Every drawer of our switchgear needs a sliding earth contact that makes before the power contacts and breaks after them. 6,000 a year.

It stands on the drawer's rear wall, 1.5 mm steel; call its outer face z = 0, with z toward the cabinet. A fixed copper blade 3 thick lies on your centre plane. With the drawer home the blade's front edge is at z = 7 and its foot at z = 57, which you must not touch. At the test position, 36 further out, the blade's edge is at z = 43 and you must still grip it. At disconnected it is at z = 67 and you must be clear. The power contacts touch no earlier than with the edge at z = 27.

Press with about 30 N on each side. It carries fault current only, and has to survive years of plugging.

The contact has to be spring and conductor in one, so I use CuCr1Zr strip, 28 x 2, which keeps its spring when warm. It is tinned. At 6,000 a year a press tool for the bends pays.

The strip is bent to a U with two fingers. They come together at lands between z = 43 and 49, then flare to guide the blade in. At test the blade's edge is at 43, so the lands still hold it. The tip ends just under 56: it clears the blade's foot when home and stands 11 off the blade at disconnected. The lands are on the blade well before the power contacts touch.

A finger pressed with 30 N at about 44 from its root is stressed to 30 x 44 / 18.7 = 71 MPa, low for this alloy. Lands 3 apart, just the blade's thickness, would touch it without any force. 30 N bends a finger by 30 x 44³ / (3 x 125,000 x 18.7) = 0.36 mm, or about 0.5 with the give of the base and its bend. So the press tool bends each finger in by 0.5 more at the lands: they stand 2 apart when free, as the program draws them, and the blade spreads them to 3. Two 4.1 holes, 14 apart, take rivets, so the jaw can't turn on the wall.

The part in OpenSCAD (millimetres):

```openscad
// Earth jaw. A drawer's earth contact. Its base lies on the rear wall at z = 0; it makes first, and stays on the blade in the test position.

$fn = 96;

RIVET_HOLE = 4.1;
PE_T = 3;
EARTH_JAW_L = 56;
EARTH_JAW_H = 28;
EARTH_JAW_SPRING = 0.5;  // the blade pushes each finger out so far, for 30 N; the jaw is drawn free
EARTH_JAW_RIVETS = [[0, -7], [0, 7]];
JAW_T = 2;
eps = 0.01;

function reverse(list) = [for (i = [len(list) - 1:-1:0]) list[i]];
function unit(v) = v / norm(v);
function heading(v) = atan2(v.y, v.x);
function normal(angle) = [-sin(angle), cos(angle)];

// Arc round the corner p between the directions a and b, at the distance d to the left of the centre line, which bends to the radius r.
function bend(p, a, b, r, d) =
    let (
        turn = atan2(cross(a, b), a * b),
        k = sign(turn),
        centre = p + k * r * [-a.y - b.y, a.x + b.x] / (1 + a * b),
        steps = ceil(abs(turn) * $fn / 360)
    )
    [for (i = [0:steps]) centre + (d - k * r) * normal(heading(a) + turn * i / steps)];

// One side of a strip, at the distance d to the left of its centre line.
function side(line, r, d) =
    let (
        n = len(line),
        ways = [for (i = [0:n - 2]) unit(line[i + 1] - line[i])]
    )
    concat(
        [line[0] + d * normal(heading(ways[0]))],
        [for (i = [1:n - 2]) each bend(line[i], ways[i - 1], ways[i], r, d)],
        [line[n - 1] + d * normal(heading(ways[n - 2]))]
    );

// Section of sheet t thick along a centre line, bent to an inner radius of one thickness.
module strip(line, t) {
    r = t + t / 2;
    polygon(concat(side(line, r, -t / 2), reverse(side(line, r, t / 2))));
}

land = (PE_T + JAW_T) / 2 - EARTH_JAW_SPRING;
finger = [
    [10, JAW_T / 2],
    [10, 24],
    [land, EARTH_JAW_L - 13],
    [land, EARTH_JAW_L - 7],
    [land + 3, EARTH_JAW_L - 0.5]
];

module jaw() {
    difference() {
        rotate([90, 0, 0])
            linear_extrude(height = EARTH_JAW_H, center = true)
                strip(concat([for (p = reverse(finger)) [-p.x, p.y]], finger), JAW_T);
        for (p = EARTH_JAW_RIVETS)
            translate([p.x, p.y, -eps])
                cylinder(d = RIVET_HOLE, h = JAW_T + 2 * eps);
    }
}

jaw();
```
